A 6019 ball bearing (95 x 145 x 24) carries a slowly indexing drum. Its outer ring sits in a bored boss, flush with the boss's rear face, against a shoulder in front. We need the piece that keeps it from backing out. Allow 200 N rearward, from rods being drawn back through the drum.

The boss is 168 mm across and has four M4 threads, 10 deep, equally spaced on radius 78.5. A ratchet wheel 134 mm across turns with the inner ring, and its teeth begin 1 mm behind the boss's face, so the piece must clear them. A pawl works close behind, and its near face is 3.1 mm from the boss. It stays between two of the threads and never passes over one.

Inside a closed, lightly oiled machine. 60 a year.

Only a thin ring fits between the bearing and the pawl. I cut it from 2.28 mm galvanised sheet, which leaves 0.8 mm to the pawl's near face.

The ratchet sets the bore: 135 mm gives its teeth 0.5 mm all round. That still covers the outer ring by 5 mm, and touches nothing that turns. The outside follows the boss at 168 mm.

Four 4.5 mm holes on radius 78.5 take M4 screws at 50 N each, and their centres are 6 mm outside the bearing's edge, so the sheet hardly bends. Button heads stand 2.2 mm off the ring, more than the 0.8 mm gap, but the pawl never passes over them. The laser cuts the whole outline and the holes in one go. The zinc is enough protection in an oiled housing, so the ring needs no further coating.

The part in build123d (millimetres):

```python
"""Bearing retainer."""

import math
from build123d import *

Z = Vector(0, 0, 1)
ADD = Mode.ADD
CUT = Mode.SUBTRACT


def sin(angle):
    return math.sin(math.radians(angle))


def cos(angle):
    return math.cos(math.radians(angle))


def polar(r, angle, centre=(0, 0)):
    return centre[0] + r * cos(angle), centre[1] + r * sin(angle)


def ring(r, count, start=0, centre=(0, 0)):
    return [polar(r, start + 360 * k / count, centre) for k in range(count)]


def level(points, z):
    return [(x, y, z) for x, y in points]


def spot(point, way=Z, across=None):
    """A place whose z points that way, and whose x points across."""
    return Location(Plane(point, x_dir=across, z_dir=way))


SHEET = 2.28
CLEAR = {3: 3.4, 4: 4.5, 5: 5.5, 6: 6.6, 8: 9, 10: 11, 12: 13.5}
RETAINER_D, RETAINER_SCREWS = 168, ring(78.5, 4)


def peg(d, points, way, length, mode=ADD):
    with Locations(*[spot(p, way) for p in points]):
        Cylinder(d / 2, length, align=(Align.CENTER, Align.CENTER, Align.MIN), mode=mode)


def rod(d, start, end, at=((0, 0),), mode=ADD):
    peg(d, level(at, start), Z, end - start, mode)


def bore(d, start, end, at=((0, 0),)):
    rod(d, start, end, at, CUT)


with BuildPart() as retainer:
    rod(RETAINER_D, -SHEET, 0)
    bore(135, -SHEET, 0)
    bore(CLEAR[4], -SHEET, 0, RETAINER_SCREWS)

result = retainer.part
```
